We need the sloping plate that a robot arm stands on, 200 a year, loaded by the arm with up to 405 N m in any direction. Taking the arm's axis as zero, with u down the slope and v across it, the arm's foot is 190 mm in diameter, with four M8 screws on a 170 mm circle at 45° to u and two 8 mm dowels on the same circle at ±v, and four leads, their largest plug 15.6 × 8.2 mm, come up through the middle. Underneath stand four upright steel plates, each 12.7 mm thick, centred at v = −417, −46, 46 and 147 and reaching from u = −132 to 63, and the lift below is covered from v = −430 to 160.

The uprights are steel and the moment is large, so the plate is S235 and is welded to them. Welding pulls it out of flat, and the arm's foot needs a true face. The plate is therefore cut by plasma from 15.88 mm stock and faced to 12.7 mm after welding. Port, threads and dowel holes are cut in that same set-up.

At 12.7 mm, the plate gives an M8 thread a length of 1.6 diameters. The worst moment acts across a diagonal, where only two screws, 170 mm apart, resist it, and each takes 405 / 0.170 = 2.4 kN.

The outline is 205 × 590 mm, from u = −135 to 70. The foot reaches 95 mm down the slope, so the lower edge swells out to a radius of 97 mm round the arm's axis, blended in with 15 mm radii. A 40 mm port passes the plugs with a grommet fitted.

The part in CadQuery (millimetres):

```python
"""Seat plate. Its lower edge swells out under the whole of the arm's foot."""

import math
import cadquery as cq

SLAB = 12.7
LIFT_Y = 295
SCREW_AT = (1092, 0)
RAM_AT = (SCREW_AT[0], 135)
ARM_PORT_D = 40
SEAT_L = 205
BASE_Y = RAM_AT[1]
BASE_FROM_EDGE = 70
BASE_D = 190
BASE_PCD = 170
SEAT_MARGIN = 2

swell_r = BASE_D / 2 + SEAT_MARGIN
swell_y = math.sqrt(swell_r**2 - BASE_FROM_EDGE**2)  # where the swell meets the lower edge

plate = (
    cq.Workplane("XY")
    .moveTo(BASE_FROM_EDGE - SEAT_L, -LIFT_Y - BASE_Y)
    .lineTo(BASE_FROM_EDGE, -LIFT_Y - BASE_Y)
    .lineTo(BASE_FROM_EDGE, -swell_y)
    .threePointArc((swell_r, 0), (BASE_FROM_EDGE, swell_y))
    .lineTo(BASE_FROM_EDGE, LIFT_Y - BASE_Y)
    .lineTo(BASE_FROM_EDGE - SEAT_L, LIFT_Y - BASE_Y)
    .close()
    .extrude(-SLAB)
    .edges("|Z")
    .edges(
        cq.selectors.BoxSelector(
            (BASE_FROM_EDGE - 1, -BASE_D / 2, -SLAB),
            (BASE_FROM_EDGE + 1, BASE_D / 2, 0),
        )
    )
    .fillet(15)
)

# A thread stands at its major diameter.
result = (
    plate.faces(">Z")
    .workplane(origin=(0, 0, 0))
    .hole(ARM_PORT_D)
    .polarArray(BASE_PCD / 2, 45, 360, 4)
    .hole(8)
    .polarArray(BASE_PCD / 2, 90, 360, 2)
    .hole(7.98)
)
```
